Design the foot of a bench robot. Datum: the vertical turning axis at the bench face, x toward the cables.

- Bench: four M8 bolts at x ±53, y ±50.
- Turning gear at z 70: 67 mm pilot, 114 mm flange, twelve M4 on 102 mm.
- Motor plate at z 70: M5 at x 94 and 132, y ±38. Motor axis at x 117; its belt runs at z 54.
- Stop pin, 12 mm, at x 69. It takes 2.0 kN sideways, 30 mm above the gear face.
- Tray at z 43: M4 at x 0 and 113, y ±38.5. Below it lies a loose cable turn, 90 mm across.
- Connector plate at x 183, 102 mm wide, z 7.5 to 62: M4 at y ±46.5, z 12 and 57.5.
- Battery hatch, 80 × 36 mm, on the wall y 58, centred at x 116, z 26: M3 at x 80.5 and 151.5.
- Belt tensioner at z 70: M4 at x 80.5, y ±11.
- Motor leads: a grommet in a 16 mm hole at x 161, y -11. Earth screw: M4 at x 161, y 24.
- Underside cover, 1.5 mm sheet, in a recess 4 mm deep: M3 at x -37 and 56, y ±37, and at x 170, y ±47.5.

Loads at the bench: 156 N m tipping, 137 N m twisting. Dry workshop. We need 200 a year.

A hollow box with a drum at one end suits a sand casting: A356, with 2 mm of stock on the milled faces, 1° of draft outside and 1.5° inside. At 200 a year the pattern is cheap beside milling from solid.

The drum is 97 mm inside, for the cable turn, and 116 mm outside. Ten of the twelve gear screws stand over its wall, so their threads can go deeper than the 9 mm deck. The side walls are 6 mm.

The foot is 15.5 mm thick, faced to 14 under the bolts. Tipping over the long edge pulls each far bolt with 156 / (2 × 0.108) = 0.72 kN, which is light for M8. The rear bolts fall inside the box's outline, so niches in its sides give access.

The stop pin needs more depth than the deck has. A 24 mm boss hangs inside the belt loop and holds it over 22 mm. At full load the pin presses the rim of its hole with 2000 / (12 × 22) × (4 + 6 × 30 / 22) = 92 MPa. As-cast A356 yields at about 85 MPa and T6 at about 165, so order the castings heat-treated to T6. All faces stay bare.

The model, in FreeCAD:

```python
"""Base."""

import math
import FreeCAD as App
import Part
from FreeCAD import Vector

DRAFT, STOCK = 1, 2  # degrees on castings and mouldings; machining stock
LEAD_IN = 0.5
PITCH = {2.5: 0.45, 3: 0.5, 4: 0.7, 5: 0.8, 6: 1, 8: 1.25}
CLEAR = {3: 3.4, 4: 4.5, 5: 5.5, 6: 6.6, 8: 9}


def polar(r, angle, about=(0, 0)):
    return about[0] + r * math.cos(math.radians(angle)), about[1] + r * math.sin(math.radians(angle))


def ring(d, count, start=0, about=(0, 0)):
    return [polar(d / 2, start + 360 * k / count, about) for k in range(count)]


def grid(xs, ys):
    return [(x, y) for x in xs for y in ys]


def both(v, about=0):
    return about - v, about + v


R1_PILOT_D, R1_M, R1_RING_PCD, R1_RING_N, R1_RING_START = 67, 4, 102, 12, 15
BELT_PITCH = 3  # HTD 3M
B1_TEETH, B1_DRIVEN, B1_DRIVER = 123, 54, 36


def pitch_radius(teeth):
    return teeth * BELT_PITCH / (2 * math.pi)


def centres(teeth, driven, driver):
    """Distance between the pulleys at which the belt is taut."""
    r1, r2, c = pitch_radius(driven), pitch_radius(driver), 100
    for _ in range(8):
        a = math.asin((r1 - r2) / c)
        c = (teeth * BELT_PITCH - r1 * (math.pi + 2 * a) - r2 * (math.pi - 2 * a)) / (2 * math.cos(a))
    return c


BASE_FRONT, BASE_REAR, BASE_HALF, ROOM_SIDE = -61, 182.5, 58, 52
FOOT_T, DECK, DECK_T, FENCE_FROM, FENCE_LOW, FENCE_TOP = 15.5, 70, 9, 146, 79, 89
DRUM_R, NICHE_FROM, NICHE_TO, NICHE_Y = 58, 44, 71, 38
FOOT_BOLTS = grid(both(53), both(50))
FOOT_SEAT = FOOT_T - 1.5
SOLE_DEPTH = 4
SOLE_SCREWS = grid((-37, 56), both(37)) + grid((170,), both(47.5))
PANEL_X = 183
PANEL_HALF = 51
PANEL_TOP = 62
PANEL_SCREWS = grid(both(46.5), (12, 57.5))
M1_X = centres(B1_TEETH, B1_DRIVEN, B1_DRIVER)
M1_PLATE_SCREWS = grid(both(19, 113), both(38))
LEAD_HOLE, LEAD_HOLE_D, BASE_EARTH = (161, -11), 16, (161, 24)
BLOCK_X = 69
BLOCK_SCREWS = grid((BLOCK_X + 11.5,), both(11))
PIN_D = 12
PIN_IN = 22
PIN_BOSS_D = 24
SPACER_D = 7
SPACER_L = 17
TRAY_Z = 43
TRAY_T = 2
TRAY_SCREWS = grid((0, 113), both(38.5))
HATCH_AT = (116, 26)
HATCH_L = 80
HATCH_H = 36
HATCH_WINDOW = (62, 28)
HATCH_SCREWS = grid(both(HATCH_L / 2 - 4.5), (0,))


def tap_drill(d):
    return round(d - PITCH[d], 2)


def turned(*profile):
    """A solid of revolution about z, through (r, z) corners."""
    points = [Vector(r, 0, z) for r, z in profile]
    return Part.Face(Part.makePolygon(points + points[:1])).revolve(Vector(0, 0, 0), Vector(0, 0, 1), 360)


def hole_shape(kind, d, depth):
    r, edge = d / 2, LEAD_IN if kind == "bore" else 0
    corners = [(0, 0.01), (r + edge, 0.01)]
    if edge:
        corners += [(r + edge, 0), (r, -edge)]
    corners.append((r, -depth))
    if kind == "tap":
        core, floor = tap_drill(d) / 2, depth + 2 * PITCH[d]
        return turned(*corners, (core, -depth), (core, -floor), (0, -floor - core * math.tan(math.radians(20))))
    return turned(*corners, (0, -depth))


def line(a, b):
    return Part.LineSegment(a, b).toShape()


def arc(a, b, c):
    return Part.Arc(a, b, c).toShape()


def outline(corners, inset=0):
    """The edges of a counterclockwise polygon through (x, y) or (x, y, radius) corners, moved inwards by the inset."""
    points = [Vector(c[0], c[1], 0) for c in corners]
    n = len(points)
    ways = [(points[(k + 1) % n] - points[k]).normalize() for k in range(n)]
    bends = []
    for k, corner in enumerate(corners):
        a, b = ways[k - 1], ways[k]
        turn = a.x * b.y - a.y * b.x
        p = points[k] + (b - a) * (inset / turn)
        r = corner[2] if len(corner) > 2 else 0
        if r:
            r -= math.copysign(inset, turn)
            t = r * abs(turn) / (1 + a.dot(b))
            middle = p + (b - a).normalize() * (math.hypot(r, t) - r)
            bends.append((p - a * t, middle, p + b * t))
        else:
            bends.append((p, None, p))
    edges = []
    for k in range(n):
        bend = bends[(k + 1) % n]
        edges.append(line(bends[k][2], bend[0]))
        if bend[1]is not None:
            edges.append(arc(*bend))
    return edges


def oblong(x0, x1, y0, y1, r):
    return [(x0, y0, r), (x1, y0, r), (x1, y1, r), (x0, y1, r)]


def drawn(section, start, end, draft, edge=0):
    """The section drawn along z from start to end, narrowing by the draft, with the far edge rounded."""
    near = Part.Wire(section(0))
    far = Part.Wire(section(abs(end - start) * math.tan(math.radians(draft))))
    near.translate(Vector(0, 0, start))
    far.translate(Vector(0, 0, end))
    solid = Part.makeLoft([near, far], True, True)
    if edge:
        rim = [e for e in solid.Edges if all(abs(v.Z - end) < 0.001 for v in e.Vertexes)]
        solid = solid.makeFillet(edge, rim)
    return solid


def drawn_outline(corners, start, end, draft, edge=0):
    return drawn(lambda inset: outline(corners, inset), start, end, draft, edge)


def box(x0, x1, y0, y1, z0, z1):
    return Part.makeBox(x1 - x0, y1 - y0, z1 - z0, Vector(x0, y0, z0))


def edges_along(shape, way):
    """The straight edges parallel to that direction."""
    return [e for e in shape.Edges if len(e.Vertexes) == 2
            and abs(abs((e.Vertexes[1].Point - e.Vertexes[0].Point).dot(way)) - e.Length) < 0.001]


def base_room(inset):
    r, half, flare = 48.5, 32, 12
    centre = Vector(math.sqrt((r + flare) ** 2 - (half + flare) ** 2), half + flare, 0)
    x = centre.x
    edges = outline([
        (x - inset, -half), (77, -half, 5), (77, -ROOM_SIDE, 7), (155, -ROOM_SIDE, 10), (166, -41, 5), (176.5, -41, 6),
        (176.5, 41, 6), (166, 41, 5), (155, ROOM_SIDE, 10), (77, ROOM_SIDE, 7), (77, half, 5), (x - inset, half),
    ], inset)[:-1]
    # the round end, blended into the straight sides
    start = Vector(x, half - inset, 0)
    end = centre * ((r - inset) / (r + flare))
    middle = centre + (Vector(0, -1, 0) - centre * (1 / (r + flare))).normalize() * (flare + inset)
    start_2, middle_2, end_2 = [Vector(p.x, -p.y, 0) for p in (start, middle, end)]
    return edges + [arc(start, middle, end), arc(end, Vector(inset - r, 0, 0), end_2), arc(end_2, middle_2, start_2)]


def pulley_slot(inset):
    r, x0, x1 = 23 - inset, M1_X - 3, M1_X + 1
    return [
        line(Vector(x0, -r, 0), Vector(x1, -r, 0)),
        arc(Vector(x1, -r, 0), Vector(x1 + r, 0, 0), Vector(x1, r, 0)),
        line(Vector(x1, r, 0), Vector(x0, r, 0)),
        arc(Vector(x0, r, 0), Vector(x0 - r, 0, 0), Vector(x0, -r, 0)),
    ]


def sole_recess():
    sole = Part.makeCylinder(52.5, SOLE_DEPTH).multiFuse([
        box(-43, 80, -43, 43, 0, SOLE_DEPTH),
        box(74, 178.5, -54.5, 54.5, 0, SOLE_DEPTH),
    ]).removeSplitter()
    for r, corners in (
        (6, ((-43, 30), (-43, 43), (-30, 43), (30, 43), (178.5, 54.5))),
        (5.5, ((74, 43), (74, 54.5))),
    ):
        edges = [e for e in edges_along(sole, Vector(0, 0, 1))
                 if any(math.hypot(e.CenterOfMass.x - x, abs(e.CenterOfMass.y) - y) < 0.5 for x, y in corners)]
        sole = sole.makeFillet(r, edges)
    return sole


def deck_space():
    corners = [(-80, -70), (FENCE_FROM, -70), (FENCE_FROM, -48), (172, -48, 6.5), (172, 48, 6.5), (FENCE_FROM, 48), (FENCE_FROM, 70), (-80, 70)]
    deck = Part.Face(Part.Wire(outline(corners))).extrude(Vector(0, 0, 30))
    return deck.translated(Vector(0, 0, DECK))


def panel_window():
    window = box(170, 190, -44.5, 44.5, 15, 58)
    return window.makeFillet(6.5, edges_along(window, Vector(1, 0, 0)))


def hatch_window():
    x0, x1 = both(HATCH_WINDOW[0] / 2, HATCH_AT[0])
    z0, z1 = both(HATCH_WINDOW[1] / 2, HATCH_AT[1])
    window = box(x0, x1, ROOM_SIDE - 2, BASE_HALF, z0, z1)
    return window.makeFillet(3.5, edges_along(window, Vector(0, 1, 0)))


def base_outside():
    top = DECK + STOCK
    plan = [(BASE_FRONT, -BASE_HALF, 5), (BASE_REAR, -BASE_HALF, 8), (BASE_REAR, BASE_HALF, 8), (BASE_FRONT, BASE_HALF, 5)]
    body = drawn_outline(plan, -STOCK, FENCE_TOP, DRAFT)
    panel_pad = drawn_outline(oblong(170, PANEL_X + 2.5, -PANEL_HALF, PANEL_HALF, 1.5), -STOCK, PANEL_TOP + 1, DRAFT)  # pad for the connector plate
    x0, x1 = both(HATCH_L / 2 + 2, HATCH_AT[0])
    hatch_pad = drawn_outline(oblong(x0, x1, ROOM_SIDE, BASE_HALF + STOCK + 0.5, 1.5), -STOCK, HATCH_AT[1] + HATCH_H / 2 + 2, DRAFT)  # and for the hatch
    body = body.multiFuse([panel_pad, hatch_pad])

    body = body.cut(drawn_outline(oblong(120, 175.5, -51, 51, 7), FENCE_TOP + 1, top, 2, 3))  # inside of the fence
    slope = [Vector(x, -70, z) for x, z in ((140, FENCE_LOW - 2), (176, FENCE_TOP), (176, 100), (140, 100))]
    body = body.cut(Part.Face(Part.makePolygon(slope + slope[:1])).extrude(Vector(0, 140, 0)))  # its sloping sides

    # foot, ahead of the drum
    height = top + 1 - FOOT_T
    drum = Part.makeCone(DRUM_R + height * math.tan(math.radians(DRAFT)), DRUM_R, height, Vector(0, 0, FOOT_T))
    foot = box(-90, 0, -80, 80, FOOT_T, top + 1).cut(drum)
    foot = foot.makeFillet(2, [e for e in foot.Edges if isinstance(e.Curve, Part.Circle) and abs(e.CenterOfMass.z - FOOT_T) < 0.01])
    body = body.cut(foot)

    # room for the rear bolts
    niche = [(20, BASE_HALF), (NICHE_FROM, BASE_HALF, 9), (NICHE_FROM, NICHE_Y, 8), (NICHE_TO, NICHE_Y, 8), (NICHE_TO, 75), (20, 75)]
    niche = drawn_outline(niche, top + 1, FOOT_T, DRAFT, 2)
    return body.cut([niche, niche.mirror(Vector(0, 0, 0), Vector(0, 1, 0))])


def stop_boss():
    """It hangs from the deck, inside the J1 belt."""
    under, r = DECK - DECK_T, PIN_BOSS_D / 2
    profile = Part.Face(Part.Wire(outline([(0, DECK - PIN_IN), (r, DECK - PIN_IN, 2), (r + 0.7, under, 2), (r + 4, under), (r + 4, under + 1), (0, under + 1)])))
    profile.rotate(Vector(0, 0, 0), Vector(1, 0, 0), 90)
    boss = profile.revolve(Vector(0, 0, 0), Vector(0, 0, 1), 360)
    return boss.translated(Vector(BLOCK_X, 0, 0))


def at_z(z, points):
    return [Vector(x, y, z) for x, y in points]


UP, DOWN = Vector(0, 0, 1), Vector(0, 0, -1)
J1_RING = ring(R1_RING_PCD, R1_RING_N, R1_RING_START)
# kind, diameter, depth, the way the drilled face looks, points
BASE_HOLES = [
    ("bore", R1_PILOT_D, DECK_T + 0.5, UP, at_z(DECK, [(0, 0)])),  # J1 pilot
    ("tap", R1_M, 11, UP, at_z(DECK, J1_RING)),  # J1 ring screws
    ("tap through", 5, DECK_T + 0.5, UP, at_z(DECK, M1_PLATE_SCREWS)),  # motor plate screws
    ("tap through", 4, DECK_T + 0.5, UP, at_z(DECK, BLOCK_SCREWS)),  # tension block screws
    ("ream through", PIN_D, PIN_IN + 0.5, UP, at_z(DECK, [(BLOCK_X, 0)])),  # stop pin
    ("tap through", 4, DECK_T + 0.5, UP, at_z(DECK, TRAY_SCREWS)),  # tray screws
    ("sink", SPACER_D + 2, 2, DOWN, at_z(TRAY_Z + TRAY_T + SPACER_L - 2, TRAY_SCREWS)),  # seats of the tray's spacers
    ("drill", LEAD_HOLE_D, DECK_T + 0.5, UP, at_z(DECK, [LEAD_HOLE])),  # motor leads
    ("tap through", 4, DECK_T + 0.5, UP, at_z(DECK, [BASE_EARTH])),  # earth screw
    ("sink", 14, 2.5, UP, at_z(FOOT_SEAT + 2.5, FOOT_BOLTS)),  # bolt seats
    ("drill", CLEAR[8], FOOT_T, DOWN, at_z(0, FOOT_BOLTS)),  # foot bolts
    ("tap", 3, 6, DOWN, at_z(SOLE_DEPTH, SOLE_SCREWS)),  # cover screws
    ("tap", 4, 7, Vector(1, 0, 0), [Vector(PANEL_X, y, z) for y, z in PANEL_SCREWS]),  # connector plate screws
    ("tap through", 3, BASE_HALF - ROOM_SIDE + 2.5, Vector(0, 1, 0),
     [Vector(HATCH_AT[0] + x, BASE_HALF, HATCH_AT[1] + z) for x, z in HATCH_SCREWS]),  # hatch screws
]

base = base_outside().common(box(-100, PANEL_X, -100, BASE_HALF, 0, 120))
base = base.cut(drawn(base_room, -STOCK, DECK - DECK_T, 1.5, 3).cut(stop_boss()))
base = base.cut(drawn(pulley_slot, DECK - DECK_T - 1, DECK + 15, 2))  # the motor's pulley passes
base = base.cut(deck_space())
base = base.cut(sole_recess())
base = base.cut(panel_window())
base = base.cut(hatch_window())

for kind, d, depth, way, points in BASE_HOLES:
    hole = hole_shape(kind, d, depth)
    turn = App.Rotation(Vector(0, 0, 1), way)
    base = base.cut([hole.transformed(App.Placement(p, turn).toMatrix()) for p in points])

result = base.removeSplitter()
Part.show(result)
```
